- Backs a sliding leg tube where a lock presses on it, and ties the lock's body to the outer tube.
- Datum: the outer tube's lower end.
- Outer tube: 1 mm wall, six-sided, 22 mm wide inside, with an 8 mm hole in its flat back, 16 mm up.
- Lock body outside it: 2.5 mm wall with a matching 8 mm hole, counterbored 11 mm across and 1 mm deep.
- Inner tube: same shape, 1 mm smaller all round. It must slide freely when the lock is open.
- A stop on the inner tube strikes this part's upper edge at full length, 33 mm up.
- Loads: the lock presses the inner tube on it with about 400 N; at least 100 N along the leg passes to the lock body.
- Wet and gritty. Nothing may stand out past the lock body.
- 150,000 a year.

The inner tube needs a smooth plastic bed, and the lock body needs a fastener that doesn't foul the tube. One PA6 moulding does both. Unfilled nylon slides well and can be formed with heat.

The bed is a shell 0.8 mm thick and 33 mm long, leaving 0.2 mm of play. It covers only the back and the bevels, opposite the lock's pressure.

A hollow key stands on its back. It passes through the tube and the lock body, and its end is staked hot into a head 11 mm across and 1 mm thick, which fills the counterbore. Staking also swells the shank to fill the 8 mm holes. The section is about 35 mm², so 100 N shears it at only 3 MPa.

The 4.4 mm bore keeps the key's wall near 1.8 mm, which limits sink marks and the plastic to be softened. It ends at the shell, so the sliding face stays whole.

CAD program (FreeCAD, mm):

```python
"""Upper liner, as staked. z points up the leg from the key's axis, 16 mm above the outer tube's lower end.

As moulded, the key has no head: it is 7.8 mm across and 5.1 mm long (blank).
"""

from math import radians, tan
import FreeCAD as App
import Part
from FreeCAD import Vector

WALL = 2.5
PLAY = 0.2
LEG_W, LEG_BACK, LEG_KNEE, LEG_BEVEL, LEG_CORNER = 24, 11.5, 4, 30, 1.5
TUBE_WALL, STEP = 1, 2  # each stage lies one step inside the last
KEY_D = 8
LINER_L = 33
KEY_BORE, KEY_HEAD_D, KEY_HEAD_T = 4.4, 11, 1  # the liner's key is a hollow rivet, staked hot through tube and lock body
LOCK_L = 40
LIP_H = 4
SEAT_DEPTH = LOCK_L - LIP_H
WINDOW_Z = SEAT_DEPTH - LOCK_L / 2


def section(inset, corner=LEG_CORNER):
    """The back half of the leg profile, that far inside the upper tube's, over the liner's length."""
    side, back = LEG_W / 2 - inset, LEG_BACK - inset
    knee = LEG_KNEE - inset * tan(radians(LEG_BEVEL / 2))
    flat = side - (back - knee) * tan(radians(LEG_BEVEL))
    points = [(0, side), (-knee, side), (-back, flat)]
    points += [(x, -y) for x, y in reversed(points)]
    outline = Part.makePolygon([Vector(x, y, -WINDOW_Z) for x, y in points + points[:1]])
    solid = Part.Face(outline).extrude(Vector(0, 0, LINER_L))
    corners = [
        e for e in solid.Edges
        if e.BoundBox.ZLength > LINER_L / 2 and e.BoundBox.XMax < -knee / 2
    ]
    return solid.makeFillet(corner, corners)


# Backs the inner tube against the pad; its key rivets the lock body to the outer tube
inset, ring = TUBE_WALL, (KEY_D - PLAY)**2 - KEY_BORE**2
thick = STEP - TUBE_WALL - PLAY
shank = TUBE_WALL + WALL - KEY_HEAD_T
blank = (shank * (KEY_D**2 - KEY_BORE**2) + KEY_HEAD_T * (KEY_HEAD_D**2 - KEY_BORE**2)) / ring
key_x = inset - LEG_BACK

# A thin lining for the gap between two tubes
lining_w = LEG_W - 2 * inset - 2
lining = section(inset, LEG_CORNER + thick).cut(section(inset + thick)).common(
    Part.makeBox(
        2 * LEG_W, lining_w, 2 * LINER_L,
        Vector(-2 * LEG_W, -lining_w / 2, -LINER_L),
    )
)

outward = Vector(-1, 0, 0)
key = Part.makeCylinder(KEY_D / 2, shank, Vector(key_x, 0, 0), outward).fuse(
    Part.makeCylinder(KEY_HEAD_D / 2, KEY_HEAD_T, Vector(key_x - shank, 0, 0), outward)
)

bore = Part.makeCone(
    KEY_BORE / 2 - 0.05,
    KEY_BORE / 2 + 0.05,
    blank,
    Vector(key_x, 0, 0),
    outward,
)

result = lining.fuse(key).cut(bore).removeSplitter()
Part.show(result)
```
